Datum: the cabinet's upright axis and the top of its floor.

- One of six sides of a low cover over servo drives. This kind also lets a leg pair's cables in.
- Its outside stands 410 mm from the axis. Identical-width panels without a cable opening join it on both sides, each turned by 60°.
- A flat lid, 727 mm across flats, lies on top with its underside 227.5 mm above the floor.
- Leg motors swing past the upper outer edge, so that edge must slope back by about 45 mm.
- A cable clamp, 62 mm wide and 64 mm high, stands just behind the foot, in the middle.
- Two 120 mm fans draw cooling air in through the sides. Drinks may be spilt on it.
- No load but handling.
- 120 a year.

This is a sheet cover with no load, so 1.2 mm DC01 is enough. It is punched on a turret press, bent twice, welded into the cover and only then powder coated.

The first bend starts a 45° bevel, 45.5 mm in and up, which clears the motors. The second turns an 18 mm lap inward for the lid to rest on. The side edges of bevel and lap taper to meet the neighbours, and each edge is held back 0.15 mm for the weld.

The cable opening is an arch 60 mm wide and 62 mm high, open at the foot, so the cover can be lowered over cables that are already wired. The clamp behind it is larger and closes it.

Air enters through 15 louvres in three rows of five, each 62 mm long and standing out 5 mm. They open downward, so spilt liquid runs off. The lowest middle louvre stays 9 mm above the arch.

CAD program (build123d, mm):

```python
"""Notched panel. z = 0 is the top of the cabinet's floor; x = 0 is the panel's outside, so the cabinet's axis stands at x = -410."""

import math
from build123d import *

tan = lambda degrees: math.tan(math.radians(degrees))
PZ = (0, 0, 1)
BOTH = (1, -1)
BASE_H = 50


def facing(point, way, x=None):
    return Location(Plane(point, x_dir=x, z_dir=way))


FLOOR_T = 3
FLOOR_Z = BASE_H + FLOOR_T
SKIRT_R, KNEE_Z, LID_Z, SHEET_T, SHEET_BEND, LID_T, LID_LAP, SEAM = 410, 235, 282, 1.2, 1.2, 1.5, 18, 0.15
KNEE_H, BEVEL = KNEE_Z - FLOOR_Z, LID_Z - LID_T - KNEE_Z
LOUVRE_L, LOUVRE_W, LOUVRE_H, LOUVRE_PITCH, LOUVRE_ROW, LOUVRE_TOP = 62, 12, 5, 80, 35, 200 - FLOOR_Z
LOUVRES = [(i * LOUVRE_PITCH, LOUVRE_TOP - j * LOUVRE_ROW) for j in range(3) for i in range(-2, 3)]
NOTCH_W = 60
NOTCH_H = 62
COVER_SCREW_Y, COVER_SCREW_Z, COVER_HOLE = 210, 16, 8.5


def rounded(corners):
    """A face from corners (x, y) or (x, y, radius)."""
    with BuildSketch(mode=Mode.PRIVATE) as outline:
        Polygon(*[c[:2] for c in corners], align=None)
        for x, y, r in (c for c in corners if len(c) > 2 and c[2]):
            fillet(outline.vertices().sort_by_distance((x, y, 0))[0], r)
    face = outline.face()
    return face if face.normal_at().Z > 0 else -face


SET_BACK = SHEET_T * tan(22.5)
PANEL_INSIDE = [(-SHEET_T, 0), (-SHEET_T, KNEE_H - SET_BACK), (-BEVEL - SET_BACK, KNEE_H + BEVEL - SHEET_T), (-BEVEL - LID_LAP, KNEE_H + BEVEL - SHEET_T)]
PANEL_HALF = [(SKIRT_R + x) * tan(30) - SEAM for x, _ in PANEL_INSIDE]
notched = True

foot, knee, shoulder, end = PANEL_INSIDE
outer = SHEET_BEND + SHEET_T
section = rounded([(0, 0), (0, KNEE_H, outer), (-BEVEL, KNEE_H + BEVEL, outer), (end[0], KNEE_H + BEVEL), end, (*shoulder, SHEET_BEND), (*knee, SHEET_BEND), foot])
with BuildPart() as hood:
    with BuildSketch(Plane.XY.offset(-LOUVRE_W / 2)) as mouth:
        Polygon((0, -LOUVRE_L / 2), (LOUVRE_H, LOUVRE_H - LOUVRE_L / 2), (LOUVRE_H, LOUVRE_L / 2 - LOUVRE_H), (0, LOUVRE_L / 2), align=None)
    extrude(mouth.sketch, LOUVRE_W, dir=PZ)
    split(bisect_by=Plane((0, 0, LOUVRE_W / 2), z_dir=(LOUVRE_W, 0, LOUVRE_H)), keep=Keep.BOTTOM)
with BuildPart() as panel:
    extrude(Plane.XZ * section, PANEL_HALF[0], both=True)
    for k in (1, 2):  # the mitres of bevel and lap, cut square to the sheet
        (x0, z0), (x1, z1) = PANEL_INSIDE[k:k + 2]
        for s in BOTH:
            edge = Vector(x1 - x0, s * (PANEL_HALF[k + 1] - PANEL_HALF[k]), z1 - z0)
            with Locations(facing((x0, s * PANEL_HALF[k], z0), (z1 - z0, 0, x0 - x1), edge) * Pos((1 - k) * BEVEL, 0)):
                Box(3 * BEVEL, BEVEL, 4 * SHEET_T, align=(Align.MIN, Align.MAX if s > 0 else Align.MIN, Align.CENTER), mode=Mode.SUBTRACT)
    with Locations(*[(0, y, z) for y, z in LOUVRES]):
        add(hood.part)
    with Locations(*[(-SHEET_T, y, z) for y, z in LOUVRES]):
        add(hood.part, mode=Mode.SUBTRACT)
    with BuildSketch(Plane.YZ):
        if notched:
            SlotOverall(2 * NOTCH_H, NOTCH_W, rotation=90)
        else:
            with Locations(*[(s * COVER_SCREW_Y, COVER_SCREW_Z) for s in BOTH]):
                Circle(COVER_HOLE / 2)
    extrude(amount=-SHEET_T, mode=Mode.SUBTRACT)

result = panel.part
```
